This ring frames the only button on a white household robot. It should catch the eye in a small web photo.
- Datum: top of the inner deck, at the button's centre.
- Deck: 1.5 mm thick, with an opening of 20.3 x 15.3 mm with corners of R2.9.
- Top cover: underside at +1.5, outer face at +3, opening 23.3 x 18.3 mm with corners of R4.15. It goes on last, from above.
- Button cap: 17.5 x 12.5 mm, corners R1.6, with its top at +4.4. It slides 2.5 mm down and needs guiding, since the switch below may sit slightly off centre.
- The cap has a flange of 19.5 x 14.5 mm with its upper face at -4.5. The flange must not get past this part.
- Thumb pushes up to 10 N, often off centre. Dry rooms.
- 200,000 a year.

The ring has three jobs: to frame, to guide and to retain. ABS does all three in one moulding and takes chrome plating well, which gives the bright frame on a white top.

The visible part is 23 x 18 mm and stands 1.2 mm above the cover, with a rounded edge. A flange of 27 x 22 mm, 1.4 mm thick, lies between deck and cover. The cover traps it with 0.1 mm to spare, so no screw or glue is needed.

Below the deck, a sleeve of 20.1 x 15.1 mm locates the ring in the opening. Its bore is 17.9 x 12.9 mm at the foot and runs the full 8.2 mm height, so the cap is guided here and not by the switch. The sleeve ends at -4, which stops the cap's wider flange after 0.5 mm of lift. A small chamfer at the foot leads the cap in.

The part in CadQuery (millimetres):

```python
"""Bezel."""

import cadquery as cq

WALL = 1.5
DRAFT = 1.0
FINE_DRAFT = 0.5  # on ribs, bores and guides
LEAD_IN = 0.3
PLAY = 0.2
DECK_Z = 55
TOP_Z = 58
UNDER_COVER = TOP_Z - WALL
BEZEL_L, BEZEL_W, BEZEL_ROUND, BEZEL_Z = 23, 18, 4, 59.2
CAP_L = 17.5
CAP_W = 12.5
CAP_ROUND = 1.6
SLEEVE_Z, SLEEVE_WALL, BEZEL_FLANGE = 51, 1.1, 2
SLEEVE_L, SLEEVE_W, SLEEVE_ROUND = CAP_L + 2 * (PLAY + SLEEVE_WALL), CAP_W + 2 * (PLAY + SLEEVE_WALL), CAP_ROUND + PLAY + SLEEVE_WALL


def slab(length, width, z0, z1, radius, draft=DRAFT):
    """A block or pocket, length by width at z0, that narrows by its draft toward z1."""
    outline = cq.Sketch().rect(length, width).vertices().fillet(radius).reset()
    return cq.Workplane("XY").workplane(offset=z0).placeSketch(outline).extrude(z1 - z0, taper=draft)


def make_bezel():
    """Its origin is on the deck."""
    height, foot = BEZEL_Z - DECK_Z, SLEEVE_Z - DECK_Z
    bezel = slab(BEZEL_L, BEZEL_W, 0, height, BEZEL_ROUND).faces(">Z").edges().fillet(1.2)
    # Flange that the top cover traps, and the sleeve that locates it in the deck and guides the cap
    flange = slab(BEZEL_L + 2 * BEZEL_FLANGE, BEZEL_W + 2 * BEZEL_FLANGE, 0, UNDER_COVER - DECK_Z - 0.1, BEZEL_ROUND)
    sleeve = slab(SLEEVE_L, SLEEVE_W, 0, foot, SLEEVE_ROUND, FINE_DRAFT).faces("<Z").edges().fillet(LEAD_IN)
    opening = slab(CAP_L + 2 * PLAY, CAP_W + 2 * PLAY, foot, height, CAP_ROUND + PLAY, FINE_DRAFT)
    bezel = bezel.union(flange).union(sleeve).cut(opening)
    bezel = bezel.newObject(bezel.faces(">Z").val().innerWires()[0].Edges()).fillet(0.5)
    bezel = bezel.newObject(bezel.faces("<Z").val().innerWires()[0].Edges()).chamfer(LEAD_IN)
    return bezel


result = make_bezel()
```
